- Upper limb of a toy robot, from shoulder to wrist, on the left as you face the robot.
- Datum: the shoulder hole's axis, at the arm's underside; z up, hand toward -x.
- Shoulder: a 7.88 mm pin enters from below at (0, 0), 8 mm deep.
- Shoulder plate: a 7.88 mm peg, 5 mm long, enters from above at (0, 20), seat at z = 10.
- Wrist: the same kind of peg enters from above at (-92, 0), seat at z = 25.
- It should look like a bent arm, its elbow at least 15 mm to the +y side of a straight one, with a spare kit hole there.
- Kit system: 7.8 mm holes, 10 mm pitch, bars 10 mm thick.
- Load: a child pulls the hand off upward. Its peg lets go at 10 to 40 N, so the arm must bear 40 N.
- 50,000 a year.

Pulling off the hand loads the arm most: 40 N at 88 mm from the root of the bar is 3520 Nmm. That calls for depth along the pull and a full section, so the two bars are solid, 9.4 mm high and 8.7 mm wide. Their section modulus is about 115 mm³, and the stress about 31 MPa, below the 40 MPa or so that ABS bears. H-sections within the same outline, with upright flanges about 1.5 mm thick, would have only about 44 mm³ and see about 80 MPa, and the arm could break before a tight hand comes off. Bars so thick need gas-assisted moulding, with a gas core about 4 mm across, so that they don't sink. Each bar has its own gas needle, as the elbow's hole parts the two cores.

Each end is a three-hole piece of kit rod, 30 mm long. It takes the pins and pegs and leaves spare holes at the kit's 10 mm pitch. The bars meet at an elbow at (-46, 32), 22 mm outside the line between the ends' middles, with a 7.8 mm hole through a boss 12.6 mm high.

All holes run along z and the bars' sides are drafted up and down from their middle, so the mould needs no slides. Its parting face climbs with the bars, from 5 mm at the shoulder to 20 mm at the wrist.

The part in FreeCAD (millimetres):

```python
"""Left arm."""

from math import radians, sqrt, tan

import FreeCAD as App
import Part
from FreeCAD import Vector

GRID = 10
HALF = GRID / 2
HOLE = 7.8
RING, POCKET_DEEP = 9.8, 2.5
KIT_DRAFT = 1
HOLE_LAND, EASED = 2.2, tan(radians(KIT_DRAFT))  # holes are parallel so far, and then drafted too little to lose their grip
ELBOW, ELBOW_HIGH, WRIST = Vector(46, 32, 15.5), 12.6, Vector(92, 10, 20)


def polygon_face(points):
    """A flat face from its corners."""
    return Part.Face(Part.makePolygon(points + points[:1]))


def turned(*profile, angle=360):
    """A solid of revolution about Z from (radius, z) corners."""
    face = polygon_face([Vector(r, 0, z) for r, z in profile])
    return face.revolve(Vector(0, 0, 0), Vector(0, 0, 1), angle)


def kit_hole(long):
    """A hole along Z, drafted toward both mouths."""
    r, mouth = HOLE / 2, HOLE / 2 + (long / 2 - HOLE_LAND) * EASED
    return turned((0, -long / 2), (mouth, -long / 2), (r, -HOLE_LAND), (r, HOLE_LAND), (mouth, long / 2), (0, long / 2))


def pocket_outline(z, inset=0.0):
    """The outline of a pocket between two holes, bounded by their rings, the rim and the web."""
    low, top = 2 + inset, HOLE / 2 - inset
    mid = (low + top) / 2

    def side(x, sign):
        return Vector(x, HALF + sign * (HALF - sqrt((RING / 2 + inset) ** 2 - x**2)), z)

    return Part.Wire([
        Part.LineSegment(side(top, -1), side(top, 1)).toShape(),
        Part.Arc(side(top, 1), side(mid, 1), side(low, 1)).toShape(),
        Part.LineSegment(side(low, 1), side(low, -1)).toShape(),
        Part.Arc(side(low, -1), side(mid, -1), side(top, -1)).toShape(),
    ])


def make_palm_rod():
    """A rounded rod along Y with three holes, centred on the origin."""
    narrow = HALF - HALF * EASED
    profile = (-HALF, 0), (-narrow, HALF), (narrow, HALF), (HALF, 0), (narrow, -HALF), (-narrow, -HALF)
    middle = polygon_face([Vector(x, -GRID, z) for x, z in profile]).extrude(Vector(0, 2 * GRID, 0))
    cap = turned((0, -HALF), (narrow, -HALF), (HALF, 0), (narrow, HALF), (0, HALF), angle=180)
    opposite = cap.mirror(Vector(0, 0, 0), Vector(0, 1, 0))
    rod = middle.fuse([cap.translated(Vector(0, GRID, 0)), opposite.translated(Vector(0, -GRID, 0))]).removeSplitter()

    # cored between the holes
    cores = [Part.makeLoft([pocket_outline(HALF), pocket_outline(HALF - POCKET_DEEP, POCKET_DEEP * EASED)], True)]
    for normal in (Vector(1, 0, 0), Vector(0, 1, 0), Vector(0, 0, 1)):
        cores += [core.mirror(Vector(0, 0, 0), normal) for core in cores]
    rod = rod.cut(cores)

    for y in (-GRID, 0, GRID):
        rod = rod.cut(kit_hole(GRID).translated(Vector(0, y, 0)))
    return rod


ends = Vector(0, GRID, HALF), WRIST
# the bars are solid, to bear the pull on the hand; their gas cores are not drawn
section = (-4.85, 0), (-4.75, 4.7), (4.75, 4.7), (4.85, 0), (4.75, -4.7), (-4.75, -4.7)

arm = turned((0, -ELBOW_HIGH / 2), (5.3, -ELBOW_HIGH / 2), (5.6, 0), (5.3, ELBOW_HIGH / 2), (0, ELBOW_HIGH / 2)).translated(ELBOW)
for end, inward in zip(ends, (1, -1)):
    root = end + Vector(inward * (HALF - 1), 1, 0)
    beam = polygon_face([root + Vector(0, v, w) for v, w in section]).extrude(ELBOW - root)
    arm = arm.fuse(beam).fuse(make_palm_rod().translated(end))
arm = arm.cut(kit_hole(ELBOW_HIGH).translated(ELBOW)).removeSplitter()

result = arm.mirror(Vector(0, 0, 0), Vector(1, 0, 0))
Part.show(result)
```
